Magnets in our outer-rotor motor have to be spaced evenly while their glue cures, and kept out of the air gap if the glue ever fails. One part at each end of the magnets does this: 10,000 a year.

z = 0 is the magnets' end face, positive along the magnets. Thirty magnets at 12° pitch, each 10.8° wide, 28 long and 3.5 thick, have inner faces at radius 50.45 and inner edges bevelled 0.8. They are glued in a steel ring of 108.1 bore, which has a lip of 105 bore at z -1.5 at one end. The standing core, radius 50, is pushed in through the other end while the magnets pull it sideways. A guide pin on the axle's tip runs in the rotor's bearing before the magnets reach the core, and keeps it central. The running gap is 0.45, and nothing may stand further in than the magnets do.

The gap between neighbouring magnets is barely 1.1 mm wide. Thirty fingers with stems 1 wide fill it and set the pitch. Each finger widens at its inner side into a dovetail that lies over the bevels of both magnets, so a loose magnet can neither slide round nor lift off the ring. The fingers' faces lie at radius 50.55, just behind the magnets' faces.

Fingers are 5 long and taper over the last millimetre, so that they find their gaps while the glue is wet. That grips both ends of a magnet and leaves the middle to the glue.

The ring that joins them is 1.5 thick, to fit above the lip, and 107.8 across, 0.3 less than the bore. Its own bore is 101, with a 40° cone 1 mm deep on the outer face, which eases the core's edge into the ring. It can't guide the core past the magnets: they stand 0.05 further in than this bore, so a core that rode on it would catch on their ends. Keeping the core clear of them is the guide pin's work, and the core must not go in without it. Glass-filled PA6 is non-magnetic and stiff enough, and a two-plate injection mould forms the comb in one shot.

The model, in build123d:

```python
"""Magnet spacer. A comb that sets the pole pitch; z = 0 lies on the magnets' ends, and its cone eases the core into its bore."""

from math import radians, tan
from build123d import *

EDGE = 0.3
DRAFT = 3
RING_BORE = 108.1
POLES = 30
MAGNET_T = 3.5
MAGNET_BEVEL = 0.8
GLUE_LINE = 0.1  # kept by glass beads in the adhesive
SPACER_T, SPACER_BORE, SPACER_PLAY, SPACER_LEAD = 1.5, 101, 0.3, 1  # the play takes the gate's stub
FINGER_W, FINGER_H, FINGER_LAND, FINGER_TIP = 1, 5, 0.3, 1
MAGNET_R = RING_BORE / 2 - GLUE_LINE - MAGNET_T  # of the pole faces


def slope(length, angle=DRAFT):
    return length * tan(radians(angle))


def outline(corners, plane=Plane.XZ):
    """A sketch through corners (u, v) or (u, v, radius)."""
    with BuildSketch() as sketch:
        with BuildLine():
            Polyline([c[:2] for c in corners], close=True)
        make_face()
        for u, v, radius in (c for c in corners if len(c) == 3):
            fillet(sketch.vertices().sort_by_distance((u, v, 0))[0], radius)
    return plane * sketch.sketch


def finger_section(z, less):
    """A stem between two magnets, and a dovetail over their bevels."""
    face, back, neck = SPACER_BORE / 2 + 0.05, RING_BORE / 2 - EDGE, MAGNET_R + MAGNET_BEVEL - 0.05
    stem, land, lean = FINGER_W / 2 - less, face + FINGER_LAND, slope(z, 0.5)
    side = [(face + lean, stem + neck - land), (land, stem + neck - land), (neck, stem), (back - less, stem)]
    return outline(side + [(x, -y) for x, y in reversed(side)], Plane.XY.offset(z))


bore, outside, shank = SPACER_BORE / 2, (RING_BORE - SPACER_PLAY) / 2, FINGER_H - FINGER_TIP
with BuildPart() as finger:
    loft([finger_section(0, 0), finger_section(shank, slope(shank, 0.6)), finger_section(FINGER_H, slope(FINGER_TIP, 10))], ruled=True)
with BuildPart() as spacer:
    revolve(outline([(bore, 0), (outside, 0), (outside, EDGE - SPACER_T), (outside - EDGE, -SPACER_T),
                     (bore + slope(SPACER_LEAD, 40), -SPACER_T), (bore, SPACER_LEAD - SPACER_T)]), Axis.Z)
    with PolarLocations(0, POLES, 180 / POLES):
        add(finger.part)

result = spacer.part
```
